- Holds up the front of a floor sweeper's top cover, above the battery bay.
- Stands between a floor plate (top face at 0) and the cover's deck (underside at 219 mm). Both are 2 mm sheet with a 5.5 mm hole on the post's axis.
- An M5 × 12 button-head screw comes through each sheet.
- A rib stands 11 mm to one side of the axis, over the lowest 40 mm.
- The cover weighs about 2.5 kg and rests on four posts. A collision may push it sideways with 113 N; allow 28 N on this post.
- The cover comes off for service, so the upper screw is undone often.
- Dry, dusty, 5 to 40 °C. Needed: 400 a year.

Only the length and the two threads matter here, so this is a round bar, faced and tapped at both ends. Aluminium 6061 comes as 12 mm bar, cuts quickly and stays bare indoors.

The length is 219 mm, the gap itself. The 12 mm diameter leaves 3.5 mm of metal round an M5 thread, and 5 mm of air to the rib.

If both ends are held, 28 N sideways bends the post with 28 × 219 / 2 = 3.1 N·m. Over the 164 mm³ of the tapped end, that is 19 MPa.

Each screw reaches 10 mm past its sheet. The threads are 12 mm deep, so a screw clamps before it bottoms, and 10 mm of engagement, twice the thread's diameter, stands repeated undoing in aluminium. The tap drill runs 3 mm deeper. Both rims have a 0.5 mm chamfer.

CAD program (build123d, mm):

```python
"""Base post."""

from math import radians, tan
from build123d import *

DECK_Z = 295
DECK_T = 2
UNDER_DECK = DECK_Z - DECK_T
POST_D = 12
BASE_Z = 74
DOWN = (0, 0, -1)
ON_BASE = (Align.CENTER, Align.CENTER, Align.MIN)


def holes(plane, points, d, depth=None):
    """Holes into the plane, depth deep; without a depth, 5 to each side of it."""
    with Locations(*[plane.location * Pos(*p) for p in points]):
        Cylinder(d / 2, depth or 10, align=(Align.CENTER, Align.CENTER, Align.MAX if depth else Align.CENTER), mode=Mode.SUBTRACT)


def blind(plane, points, d, depth, drill, drilled):
    """Tapped holes: the thread, and the tap drill with its point below it."""
    holes(plane, points, d, depth)
    holes(plane, points, drill, drilled)
    with Locations(*[plane.location * Pos(*p, -drilled) * Rot(180, 0, 0) for p in points]):
        Cone(drill / 2, 0, drill / 2 / tan(radians(59)), align=ON_BASE, mode=Mode.SUBTRACT)


def level(z):
    return Plane.XY.offset(z)


length = UNDER_DECK - BASE_Z
d = 5
drill = 4.2
depth = 12
outside = POST_D

with BuildPart() as rod:
    Cylinder(outside / 2, length, align=ON_BASE)
    chamfer(rod.edges().filter_by(GeomType.CIRCLE), 0.5)
    for end in (level(length), Plane((0, 0, 0), z_dir=DOWN)):
        blind(end, [(0, 0)], d, depth, drill, depth + 3)

result = rod.part
```
